Four lines come down beside a machine's upright from loops that swing as a carriage moves 240 mm. Two of these parts, one above the other, keep the lines in place. Datum: the part's front end, y to the rear.

- Lines, all vertical: two 6 mm tubes at y = 8 and 17, two 8 mm lines at y = 45 and 57.
- The upright's flat outer face begins at y = 27 and has M4 threads at y = 34 and 68, level with each other. The tubes pass in front of the upright.
- A side pane stands 25 mm out from that face.
- The lines pull with a few newtons and must not chafe.
- 20 a year.

A plain block with smoothed hole mouths does this job, with the lines tied against it. It is 74 mm long, 20 mm high and 15.88 mm thick, which leaves 9 mm to the pane for the screw heads. Its front 27 mm overhangs the upright to reach the two tubes.

Each line has its own hole with 0.5 mm of play, 6.5 or 8.5 mm, so the lines are guided without being pinched. The two M4 clearance holes cross the block ahead of and behind the 8 mm lines, with 4.5 mm of wall to the nearest hole.

On sharp hole mouths the swinging lines would chafe, so both ends of all four holes have a 0.5 mm countersink, rubbed smooth, which still leaves 1.5 mm between the tubes' holes. And with 0.5 mm of play the holes alone don't hold a line lengthwise against its pull, so each line gets two snug cable ties, one close under the upper block and one close above the lower. Ties 2.5 mm wide have straps about 1 mm thick, two of which fit in the 3 mm between the tubes; their heads are turned toward the pane.

Phenolic laminate is stiff, insulates and drills cleanly across its layers. The line holes run along the layers of the 15.88 mm plate and can split it, so the block's broad faces must be clamped while they are drilled. Twenty blocks a year do not pay for a mould, so they are milled and cross-drilled in a jig. The price of closed holes is that the lines must be threaded through before their ends are fitted.

The part in FreeCAD (millimetres):

```python
"""Hose cleat."""

import FreeCAD as App
import Part
from FreeCAD import Vector

RIGHT, UP = Vector(1, 0, 0), Vector(0, 0, 1)

T16 = 15.88
CLEAR = {3: 3.4, 4: 4.5, 5: 5.5, 6: 6.6, 8: 9}  # ISO 273, medium
CLEAT_Y = (333, 407)
CLEAT_SCREWS = (367, 401)
LIFT_TUBES_Y, HOSES_Y = (341, 350), (378, 390)


def block(x, y, z, radius):
    """A box between limits, its upright edges rounded."""
    box = Part.makeBox(x[1] - x[0], y[1] - y[0], z[1] - z[0], Vector(x[0], y[0], z[0]))
    upright = [e for e in box.Edges if e.BoundBox.ZLength > (z[1] - z[0]) / 2]
    return box.makeFillet(radius, upright)


def drill(shape, d, depth, points, up=UP):
    """Holes into the face that looks along up."""
    return shape.cut([Part.makeCylinder(d / 2, depth, p, up * -1) for p in points])


def clear(shape, m, depth, points, up=UP):
    return drill(shape, CLEAR[m], depth, points, up)


start = CLEAT_Y[0]
cleat = block((0, T16), (0, CLEAT_Y[1] - start), (-10, 10), 2)
cleat = drill(cleat, 8.5, 20, [Vector(T16 / 2, y - start, 10) for y in HOSES_Y])
cleat = drill(cleat, 6.5, 20, [Vector(T16 / 2, y - start, 10) for y in LIFT_TUBES_Y])
# both mouths of each line hole, but not the block's corners; rubbed smooth, so that the lines don't chafe
mouths = [e for e in cleat.Edges if isinstance(e.Curve, Part.Circle) and e.Curve.Radius > 3]
cleat = cleat.makeChamfer(0.5, mouths)
cleat = clear(cleat, 4, T16, [Vector(T16, y - start, 0) for y in CLEAT_SCREWS], RIGHT)

result = cleat
Part.show(result)
```
